Both ends of an air actuator's 42 mm bore need closing, by one design that fits either end. Positions are across and up from the bore axis; depths are outward from the joint face.

- Body: four M5 holes at (±21.4, 22.4) and (±17.4, −22.5). Its outline is 54 mm wide, narrowing to 44.6 at the foot, from 28 above to 29 below the axis. A pad for the solenoid valve stands out 6.5 mm further on one side; the cap need not cover it.
- A 3.2 mm air hole in the body at (20.55, 14.93), on the left at one end and on the right at the other. Its air must reach the inside.
- Rubber seal of 1.8 mm cord round the bore and the air hole.
- Four spring cartridges on a 22.9 mm circle at 45°, 13.6 mm across, seated 21.5 mm deep. They stand loose while the cap is lowered.
- An adjustable M6 stop screw on the axis, sealed by an O-ring and by a nylon patch all round its thread, which lies in the tapped hole and shuts the thread's groove; up to 1,385 N.
- 10 bar, outdoors; 20,000 a year; at most 30 mm deep.

Pockets, groove and air notches all open toward the joint face, so one die casting in A380 forms them together. Only facing, drilling and tapping remain, and powder coat protects the outside.

A 7 mm flange follows the body's outline, without its pad, and takes the screws. A dome brings the depth to 24 mm, leaving 2.5 mm behind the spring seats. The four 14 mm pockets have funnels at their mouths, which catch the loose cartridges as the cap comes down.

The M6 thread runs in the metal between the pockets for 9.9 mm. The wall there is 1.1 mm at its thinnest. A 45° chamfer of 2.1 mm at its outer end holds the O-ring under a washer.

The seal's groove is 1.4 mm deep, a 22% squeeze. It has a round pocket for the air hole on both sides, each with a 5 mm deep notch that leads under the seal into the chamber. This symmetry lets one cap fit either end. Upright walls would drag in the die, so those of the groove and its round pockets have 3° of draft. This widens the groove from 2.3 mm at its floor to 2.45 mm at its mouth.

CAD program (FreeCAD, mm):

```python
"""End cap."""

import FreeCAD as App
import Part
from FreeCAD import Vector
from math import acos, cos, degrees, radians, sin, tan

BODY_HEIGHT = 57
BODY_HALF = 27  # bore axis to either side
FOOT_HALF = 22.3
FOOT_HEIGHT = 16
FOOT_CHAMFER = 2
FOOT_BLEND = 3
SHOULDER_CHAMFER = 4
EDGE_RADIUS = 1
BORE_Z = 29
PASSAGE = 3.2  # the body's air hole
PASSAGE_RADIUS = 25.4
PASSAGE_ANGLE = 36
PASSAGE_Y = PASSAGE_RADIUS * cos(radians(PASSAGE_ANGLE))
PASSAGE_RISE = PASSAGE_RADIUS * sin(radians(PASSAGE_ANGLE))
M6 = 6
CAP_SCREWS = [(side * across, rise) for across, rise in ((21.4, 22.4), (17.4, -22.5)) for side in (1, -1)]  # from the bore axis
CAP_HEIGHT = 24
CAP_FLANGE = 7
CAP_DRAFT = 1.5
CAP_EDGE = 0.6
CAP_HOLE = 5.5
DOME_FOOT = 41.2
DOME_DRAFT = 3.5
DOME_RIM = 3
DOME_BLEND = 2
DOME_WALL = 2.5
CHAMBER, CHAMBER_DEPTH, CHAMBER_DRAFT = 38, 12, 3
CAP_BOSS = 10  # round the stop screw
SEAT_DRAFT, SEAT_FUNNEL = 2, 0.8  # the spring pockets, and the lead-in that catches a cartridge at each mouth
EYELET_CIRCLE = 5
GROOVE_CIRCLE, GASKET_GROOVE, GASKET_DEPTH = 46, 2.3, 1.4  # 22% squeeze; the width is at the floor, and the draft adds to it
NOTCH_WIDTH, NOTCH_DEPTH = 2.1, 5  # leads the air under the gasket, well inside its eyelet
POCKET_DRAFT = 3
CAST_CORNER = 0.6
SPRING_CIRCLE = 22.9
SPRING_SPOTS = [(SPRING_CIRCLE / 2 * cos(radians(a)), SPRING_CIRCLE / 2 * sin(radians(a))) for a in (45, 135, 225, 315)]
SPRING_POCKET = 14
CORE_CIRCLE = 30.6  # lightening pockets between the springs
CORE_POCKET = 3.5
CAP_GLAND = 2.1  # 45 deg chamfer


def slope(angle):
    return tan(radians(angle))


def pocket(floor, depth, draft=POCKET_DRAFT, corner=CAST_CORNER):
    """A drafted round pocket with its floor on z = 0 and its mouth below."""
    hollow = Part.makeCone(floor / 2, floor / 2 + depth * slope(draft), depth, Vector(0, 0, 0), Vector(0, 0, -1))
    if corner:
        hollow = hollow.makeFillet(corner, [e for e in hollow.Edges if e.CenterOfMass.z > -0.01])
    return hollow


def flange_outline(inset=0, z=0):
    """The outline that body and caps share, about the bore axis."""
    top, foot, bottom = BODY_HEIGHT - BORE_Z, FOOT_HEIGHT - BORE_Z, -BORE_Z
    step = BODY_HALF - FOOT_HALF
    flank = (step ** 2 + foot ** 2) / (2 * step)  # radius of the arc from body to foot
    flank_x, blend_x = BODY_HALF - flank, FOOT_HALF + FOOT_BLEND
    turn = degrees(acos((blend_x - flank_x) / (flank + FOOT_BLEND)))
    blend_y = -(flank + FOOT_BLEND) * sin(radians(turn))
    edge, setback = EDGE_RADIUS, EDGE_RADIUS * slope(22.5)

    # centre, radius, start and end angle of each arc, from the foot upwards
    right = [
        (FOOT_HALF - FOOT_CHAMFER - setback, bottom + edge, edge - inset, -90, -45),
        (FOOT_HALF - edge, bottom + FOOT_CHAMFER + setback, edge - inset, -45, 0),
        (blend_x, blend_y, FOOT_BLEND + inset, 180, 180 - turn),
        (flank_x, 0, flank - inset, -turn, 0),
        (BODY_HALF - edge, top - SHOULDER_CHAMFER - setback, edge - inset, 0, 45),
        (BODY_HALF - SHOULDER_CHAMFER - setback, top - edge, edge - inset, 45, 90),
    ]
    left = [(-x, y, radius, 180 - end, 180 - start) for x, y, radius, start, end in reversed(right)]
    arcs = [
        [Vector(x + radius * cos(radians(a)), y + radius * sin(radians(a)), z) for a in (start, (start + end) / 2, end)]
        for x, y, radius, start, end in right + left
    ]
    edges = []
    for previous, current in zip(arcs[-1:] + arcs[:-1], arcs):
        if previous[2].distanceToPoint(current[0]) > 1e-6:
            edges.append(Part.LineSegment(previous[2], current[0]).toShape())
        edges.append(Part.Arc(*current).toShape())
    return Part.Wire(edges)


def cap_skin(stock=0):
    """Flange and dome, with stock on the joint face."""
    outline = flange_outline()
    dome_end = DOME_FOOT / 2 - (CAP_HEIGHT - CAP_FLANGE) * slope(DOME_DRAFT)
    flange = Part.makeLoft([outline, flange_outline(CAP_FLANGE * slope(CAP_DRAFT), CAP_FLANGE)], True, True)
    flange = flange.makeFillet(CAP_EDGE, [e for e in flange.Edges if e.BoundBox.ZMin > CAP_FLANGE - 0.01])
    dome = Part.makeCone(DOME_FOOT / 2, dome_end, CAP_HEIGHT - CAP_FLANGE, Vector(0, 0, CAP_FLANGE))
    dome = dome.makeFillet(DOME_RIM, [e for e in dome.Edges if e.CenterOfMass.z > CAP_HEIGHT - 0.01])
    cap = flange.fuse(dome).removeSplitter()
    cap = cap.makeFillet(DOME_BLEND, [e for e in cap.Edges if isinstance(e.Curve, Part.Circle) and abs(e.Curve.Radius - DOME_FOOT / 2) < 0.01])
    if stock:
        cap = cap.fuse(Part.Face(outline).extrude(Vector(0, 0, -stock))).removeSplitter()
    return cap


def cap_casting(stock=0):
    """The cap as it leaves the die: chamber, spring pockets and the gasket's groove."""
    cap, floor = cap_skin(stock), CAP_HEIGHT - DOME_WALL
    joint = Vector(0, 0, -stock)
    chamber_end = CHAMBER / 2 - CHAMBER_DEPTH * slope(CHAMBER_DRAFT)
    chamber = Part.makeCone(CHAMBER / 2 + stock * slope(CHAMBER_DRAFT), chamber_end, CHAMBER_DEPTH + stock, joint)
    spring_pocket, core_pocket = pocket(SPRING_POCKET, floor + stock, SEAT_DRAFT), pocket(CORE_POCKET, floor - CHAMBER_DEPTH)
    mouth = SPRING_POCKET / 2 + (floor - CHAMBER_DEPTH) * slope(SEAT_DRAFT)
    boss, wall = CAP_BOSS / 2, chamber_end - CAST_CORNER
    seat = Vector(0, 0, CHAMBER_DEPTH)
    funnel_zone = Part.makeCone(wall, wall - 2, floor - CHAMBER_DEPTH, seat).cut(Part.makeCone(boss, boss + 2, floor - CHAMBER_DEPTH, seat))
    inner, outer, lean = (GROOVE_CIRCLE - GASKET_GROOVE) / 2, (GROOVE_CIRCLE + GASKET_GROOVE) / 2, (GASKET_DEPTH + stock) * slope(POCKET_DRAFT)
    gasket_groove = Part.makeCone(outer + lean, outer, GASKET_DEPTH + stock, joint).cut(Part.makeCone(inner - lean, inner, GASKET_DEPTH + stock, joint))
    eyelet_pocket = pocket(EYELET_CIRCLE + GASKET_GROOVE, GASKET_DEPTH + stock, corner=0)
    cones = [
        Part.makeCone(mouth + SEAT_FUNNEL, mouth - SEAT_FUNNEL, 2 * SEAT_FUNNEL / slope(30), Vector(x, y, CHAMBER_DEPTH))
        for x, y in SPRING_SPOTS
    ]
    funnels = cones[0].multiFuse(cones[1:]).common(funnel_zone)

    cap = cap.cut(chamber)
    for x, y in SPRING_SPOTS:
        cap = cap.cut(spring_pocket.translated(Vector(x, y, floor)))
    cap = cap.cut(funnels)
    for a in (0, 90, 180, 270):
        cap = cap.cut(core_pocket.translated(Vector(CORE_CIRCLE / 2 * cos(radians(a)), CORE_CIRCLE / 2 * sin(radians(a)), floor)))
    cap = cap.cut(gasket_groove)
    for side in (1, -1):
        cap = cap.cut(eyelet_pocket.translated(Vector(side * PASSAGE_Y, PASSAGE_RISE, GASKET_DEPTH)))
    for side in (1, -1):  # two notches, so that one cap fits either end
        reach = (CHAMBER / 2 - PASSAGE) / PASSAGE_RADIUS
        along = Vector(side * PASSAGE_Y / PASSAGE_RADIUS, PASSAGE_RISE / PASSAGE_RADIUS, 0)
        across = Vector(-along.y, along.x, 0)
        sections = []
        for z, half in ((-stock, NOTCH_WIDTH / 2 + (NOTCH_DEPTH + stock) * slope(POCKET_DRAFT)), (NOTCH_DEPTH, NOTCH_WIDTH / 2)):
            far = Vector(side * PASSAGE_Y, PASSAGE_RISE, z)
            near = Vector(side * PASSAGE_Y * reach, PASSAGE_RISE * reach, z)
            u, v = along * half, across * half
            sections.append(Part.Wire([
                Part.LineSegment(near - v, far - v).toShape(),
                Part.Arc(far - v, far + u, far + v).toShape(),
                Part.LineSegment(far + v, near + v).toShape(),
                Part.Arc(near + v, near - u, near - v).toShape(),
            ]))
        cap = cap.cut(Part.makeLoft(sections, True, True))
    return cap.removeSplitter()


cap = cap_casting()
for x, y in CAP_SCREWS:
    cap = cap.cut(Part.makeCylinder(CAP_HOLE / 2, CAP_FLANGE + 2, Vector(x, y, -1)))
cap = cap.cut(Part.makeCylinder(M6 / 2, CAP_HEIGHT + 2, Vector(0, 0, -1)))
cap = cap.cut(Part.makeCone(M6 / 2, M6 / 2 + CAP_GLAND, CAP_GLAND, Vector(0, 0, CAP_HEIGHT - CAP_GLAND)))

result = cap.removeSplitter()
Part.show(result)
```
